Six keys of a toy handset each need a return force and an electrical contact on the circuit board below. From the midpoint between the two housing posts, the keys press at (-34, ±8.4), (25.6, 0), (42.4, 0) and (±9.2, -16), and their stems end 4.5 mm above the board. Each should give way over 1 mm at about 1.5 N and then bridge a contact pattern with a bought carbon pill, 3 mm wide and 0.5 thick. Housing posts, 4.8 mm wide, come down to the board at (±34, 0). Soldered pins of a socket, 2 mm apart, stand up at (38, -18.5). The board is 98 mm wide and its front edge lies at Y -24. Its rear edge lies at Y 14 from X ±19 to ±38, slopes from there to 9.6 at the sides, and stays at 11 or more in the middle. 100,000 handsets a year, one set of contacts in each.

Six separate springs and contacts would mean six placings; one moulded sheet does it in a single move. Silicone springs back after many presses and can be pressed directly onto the carbon pills, so they need no glue.

The sheet is 0.8 mm thick and stays just inside the board's edge. The two posts pass through 4.9 mm holes and keep it in place, and a slot of 6 x 3.4 mm clears the soldered pins, which would otherwise lift it.

At each key stands a dome, 9 mm wide at its foot and 4.5 mm high, so it just meets the stem. Its sloping wall is about 0.6 mm thick and is the part that buckles; the 1.5 N is to be tested on it. A solid core under the top carries the pill with its face 1 mm above the board, and this gap sets the travel.

The air under the domes needs a way out. A full press squeezes about 25 of the 64 mm³ under a dome; shut in where the sheet seals on the board, that would add some 1.6 N and double the force wanted. So each dome has a groove in the sheet's underside, 2 mm wide and 0.3 mm deep, that runs straight out to the sheet's front or rear edge, clear of the posts, the pins and the other domes. Above it 0.5 mm of the sheet is left.

The model, in CadQuery:

```python
"""Key mat."""

import cadquery as cq

POST_D = 4.8
LEFT, RIGHT = 1, -1
BOARD_T = 1
DIAL_X = 34
KEY_TRAVEL = 1
SENDER_Z = 0.5
MAT, MAT_T, DOME_TOP, DOME_D = ((48.5, -23), (48.5, 9), (37.5, 13.6), (26, 13.6), (14, 0)), 0.8, 6, 8.6
PILL_T = 0.5
MAT_RELIEF = (6, 3.4)
MAT_VENT = (2, 0.3)  # width and depth
KEY_REACH, SMALL_KEY_AT = 8.4, (9.2, -16)
PIN_OFFSET = 0.55
SENDER_SOCKET = (38, -18)


def both(points):
    """An outline from its right half, given from the bottom up."""
    return (*points, *((-x, y) for x, y in reversed(points) if x))


def turned(profile):
    """A profile (radius, z) turned about Z."""
    return cq.Workplane("XZ").polyline(profile).close().revolve(360, (0, 0, 0), (0, 1, 0))


def dial_keys():
    """Frames on the posts, each with its Y toward a key: two keys behind and before the left post, two beside the right one."""
    return [cq.Location((x, 0, 0), (0, 0, 1), a) for x, a in ((-DIAL_X, 0), (-DIAL_X, 180), (DIAL_X, 90), (DIAL_X, 270))]


def key_places():
    """Where the six keys press on the mat."""
    return [tuple(round(v, 3) for v in (key * cq.Location((0, KEY_REACH, 0))).toTuple()[0][:2]) for key in dial_keys()] + [(s * SMALL_KEY_AT[0], SMALL_KEY_AT[1]) for s in (RIGHT, LEFT)]


def sender_posts():
    return [(-DIAL_X, 0), (DIAL_X, 0)]


def dome(wall):
    """A key's dome on the mat; with a wall, the room under it, in which its carbon pill hangs."""
    r, top = DOME_D / 2, DOME_TOP - SENDER_Z - BOARD_T
    if wall:
        return turned(((0, -1), (r - wall, -1), (r - wall, MAT_T), (1.9, 2.4), (1.7, 2.4), (1.6, KEY_TRAVEL + PILL_T), (0, KEY_TRAVEL + PILL_T)))
    return turned(((0, MAT_T), (r + 0.2, MAT_T), (2.5, 2.7), (2.3, top), (0, top)))


def sender_pins():
    """The middle between the pins of the socket under the board."""
    return (SENDER_SOCKET[0], SENDER_SOCKET[1] - PIN_OFFSET)


mat = cq.Workplane("XY").polyline(both(MAT)).close().extrude(MAT_T).edges("|Z").fillet(2)
mat = mat.cut(cq.Workplane("XY").center(*sender_pins()).slot2D(*MAT_RELIEF).extrude(MAT_T))  # clears the pins and their solder
mat = mat.cut(cq.Workplane("XY").pushPoints(sender_posts()).circle(POST_D / 2 + 0.05).extrude(MAT_T))
for x, y in key_places():
    mat = mat.union(dome(0).translate((x, y, 0))).cut(dome(0.6).translate((x, y, 0)))
    vent = cq.Workplane("XY").box(MAT_VENT[0], 20, 2 * MAT_VENT[1], centered=(True, False, True))
    mat = mat.cut(vent.translate((x, y - 20 if y < 0 else y, 0)))  # lets the dome's air out at the front or rear edge

result = mat
```
